The shin has little flesh over the bone. In a powered leg brace the lower-leg cuff pulls back on it with up to 625 N, so a cushion is wanted between the two.

- Where it sits: bonded inside the front of a fabric-lined cuff. The lining's inner faces are 114 mm apart across the leg and join the front through 35 mm radii.
- The lining is 72 mm high, with a 66 mm high metal bracket behind it. The leg must not feel either edge when the shin tilts. The bracket comes round from one side and ends 17 mm past the middle of the front; a 38 mm wide strap goes on from there.
- The cuff is 122 mm deep inside and opens at the rear; the calf needs the rear half free.
- The shin it receives is up to 90 mm wide.
- Touches skin or trousers, gets wiped between patients.
- Two per machine, 200 a year.

Peak force and bone decide this one: it needs thickness, height and a soft face. I use 12 mm closed-cell EVA foam, cut flat, warmed and curved into the cuff as it is bonded, so no mould is needed. A polyurethane-coated cloth is glued on last. It wipes clean, and it would crease if it went on flat, because the foam's inner face shortens by up to a third at the corners.

At 96 mm high it reaches 12 mm past the lining at both ends. A tilting shin then meets foam and not the bracket's edge. The overhang has nothing behind it, so it softens the edge but carries little of the pull. That falls on the foam before the bracket, which is 66 mm high and backs 62 mm of a 90 mm wide shin. The mean pressure there at peak force is up to 625 / (66 × 62), about 153 kPa; the strap takes a little of it. The foam must therefore be a firm grade that keeps about half its thickness at 150 kPa. A soft upholstery foam would go flat and leave the bone on the metal.

The pad is a U. It crosses the front, follows both 35 mm corners and runs on 14 mm along each side, which keeps the shin from sliding off sideways. It ends 49 mm behind the front, so the rear of the cuff stays free for the calf. Inside, 90 mm remains between its arms. The ends are rounded to 11 mm so that they don't peel when the leg goes in.

The part in build123d (millimetres):

```python
"""Shin pad."""

import math
from build123d import *

CUFFS = {"Thigh": (280, 165, 160, 15, 76, 55), "Shank": (160, 132, 124, 11, 72, 40)}  # place, length, width, forward offset, height, corner
CUFF_TS = {"Thigh": 6, "Shank": 8}
CUFF_GAP = 3
CUFF_PAD_T = 5
SHIN_PAD = (12, 96)
Z = Vector(0, 0, 1)


def track(corners, closed=False):
    """Lines and tangent arcs through corners (x, y) or (x, y, radius)."""
    points, ends = [Vector(c[0], c[1]) for c in corners], []
    for k, corner in enumerate(corners):
        here, radius = points[k], corner[2] if len(corner) > 2 else 0
        if not radius:
            ends.append((here, None, here))
            continue
        back, on = (points[k - 1] - here).normalized(), (points[(k + 1) % len(points)] - here).normalized()
        half = math.radians(back.get_angle(on)) / 2
        crown = here + (back + on).normalized() * (radius / math.sin(half) - radius)
        ends.append((here + back * (radius / math.tan(half)), crown, here + on * (radius / math.tan(half))))
    edges = []
    for k, (start, crown, end) in enumerate(ends):
        if crown is not None:
            edges.append(Edge.make_three_point_arc(start, crown, end))
        if (closed or k + 1 < len(ends)) and (end - ends[(k + 1) % len(ends)][0]).length > 1e-6:
            edges.append(Edge.make_line(end, ends[(k + 1) % len(ends)][0]))
    return edges


def shifted(corners, left, closed=False):
    """The same corners moved to the left of their direction, with their radii grown or shrunk."""
    points, out = [Vector(c[0], c[1]) for c in corners], []
    for k, corner in enumerate(corners):
        before = (points[k] - points[k - 1]).normalized() if k or closed else None
        after = (points[(k + 1) % len(points)] - points[k]).normalized() if closed or k + 1 < len(points) else before
        before = after if before is None else before
        spot = points[k] + Z.cross(before + after) * (left / (1 + before.dot(after)))
        radius = corner[2] - math.copysign(1, before.cross(after).Z) * left if len(corner) > 2 and corner[2] else 0
        out.append((spot.X, spot.Y, max(radius, 0)))
    return out


def outline(corners, plane=Plane.XY):
    face = Face(Wire(track(corners, True)))
    return plane * (face if face.normal_at().Z > 0 else -face)


def band(corners, thickness, plane=Plane.XY):
    """The section of a bent sheet or strap whose outer face runs along corners, with its thickness to the left."""
    return outline([*corners, *shifted(corners, thickness)[::-1]], plane)


def strap(corners, thickness, width, end_radius=0):
    """A strap bent about z, centred on z = 0."""
    with BuildPart() as piece:
        extrude(band(corners, thickness), width / 2, both=True)
        if end_radius:
            fillet([e for e in piece.edges().filter_by(GeomType.LINE) if abs(e.length - thickness) < 1e-4], end_radius)
    return piece.part


def cuff_sides(link, grow=0):
    """The outside of a cuff's fabric lining, with x forward and y across the leg from the brace's side plate that carries the cuff: rear, front, near, far, corner."""
    _, length, width, offset, _, corner = CUFFS[link]
    near = CUFF_GAP + CUFF_TS[link]
    return offset - length / 2 - grow, offset + length / 2 + grow, near - grow, near + width + grow, corner + grow


_, front, near, far, corner = cuff_sides("Shank", -CUFF_PAD_T)
end = front - corner - 14

result = strap([(end, near), (front, near, corner), (front, far, corner), (end, far)], *SHIN_PAD, 11)
```
